This part closes the middle of a power chuck's face and keeps chips from the wedge inside. Depths are from the chuck's face.

- Seat: recess 82 mm across and 8 mm deep, with a 57 mm hole through its floor; three M5 threads on 70 mm at 60, 180 and 300°.
- Bar of 45 mm passes through.
- At 0, 120 and 240°, jaws 35 mm wide come in to 36.3 mm from the axis. Their lower steps pass 8.3 mm deep.
- Top jaws 35 mm wide sweep inward 1.1 mm ahead of the face.
- Behind, a moving sleeve of 57 mm bore has its front edge at 22 mm, going back to 38 mm. It must always be lapped.
- A nut of 52 mm bore follows it, front edge at 45.7 mm when forward.
- It comes off whenever the stroke is set.
- Coolant and chips, no working load; 1,500 a year.

With no working load, C45 is enough. The part is turned from hollow bar, milled for the jaws and blackened against coolant.

A tube of 56.5 mm outside and 52 mm inside runs back to 44 mm. It has a 2.25 mm wall and 0.25 mm of clearance in the sleeve, and still laps it by 6 mm at the end of travel. It stops 1.7 mm short of the nut. Its inner edge has a 1.2 mm bevel, which turns chips into the bore as the gap closes.

Three flats, 36 mm from the axis, clear the jaws by 0.3 mm. The front is crowned by 2 mm, but cut down to face level over a 36 mm width where the top jaws sweep. The M5 heads are sunk level with the chuck's face and leave 3 mm of flange beneath them.

CAD program (build123d, mm):

```python
"""Cover."""

from math import cos, radians, sin
from build123d import *

JAWS = 3
JAW_ANGLES = [k * 360 / JAWS for k in range(JAWS)]
BETWEEN = 180 / JAWS
MID_ANGLES = [a + BETWEEN for a in JAW_ANGLES]
THROUGH_D = 52
EDGE = 0.5
COVER_D, COVER_Z = 82, -8
JAW_W = 35
NUT_FRONT = -45.5
COVER_CROWN, CROWN_D, COVER_PLAY = 2, 56, 0.1
COVER_FLAT, COVER_RELIEF_W = 36, JAW_W + 1
TUBE_D, TUBE_PLAY, TUBE_END = 57, 0.5, NUT_FRONT + 1.5
CHIP_BEVEL = 1.2  # on tube and nut: it turns chips out into the bore as they close up
COVER_CIRCLE = 70
COVER_HOLE_D = 5.5
COVER_SINK_D = 9.5
COVER_SEAT = -5


def on_circle(d, angles):
    return [(d / 2 * cos(radians(a)), d / 2 * sin(radians(a))) for a in angles]


def from_front(z, points):
    return [Pos(x, y, z) for x, y in points]


def bar(x0, x1, width, z0, z1):
    """A block along a jaw's centre line."""
    return Pos(x0, -width / 2, z0) * Solid.make_box(x1 - x0, width, z1 - z0)


def rims(part, d, *heights):
    """The circular edges of that diameter at those heights."""
    return [e for e in part.edges().filter_by(GeomType.CIRCLE)
            if abs(2 * e.radius - d) < 1e-3 and any(abs(e.arc_center.Z - z) < 1e-3 for z in heights)]


flange, tube = COVER_D - COVER_PLAY, TUBE_D - TUBE_PLAY
with BuildPart() as cover:
    with BuildSketch(Plane.XZ):
        Polygon((THROUGH_D / 2, COVER_CROWN), (THROUGH_D / 2, TUBE_END), (tube / 2, TUBE_END),
                (tube / 2, COVER_Z), (flange / 2, COVER_Z), (flange / 2, 0), (CROWN_D / 2, COVER_CROWN),
                align=None)
    revolve(axis=Axis.Z)
    chamfer(rims(cover, THROUGH_D, COVER_CROWN) + rims(cover, tube, TUBE_END) + rims(cover, flange, COVER_Z), EDGE)
    chamfer(rims(cover, THROUGH_D, TUBE_END), CHIP_BEVEL)
    # Flats for the master jaws, reliefs for the soft jaws
    with PolarLocations(0, JAWS):
        add(bar(COVER_FLAT, COVER_D, COVER_D, COVER_Z, COVER_CROWN), mode=Mode.SUBTRACT)
        add(bar(0, COVER_D, COVER_RELIEF_W, 0, COVER_CROWN), mode=Mode.SUBTRACT)
    with Locations(from_front(COVER_CROWN, on_circle(COVER_CIRCLE, MID_ANGLES))):
        CounterBoreHole(COVER_HOLE_D / 2, COVER_SINK_D / 2, COVER_CROWN - COVER_SEAT)

result = cover.part
```
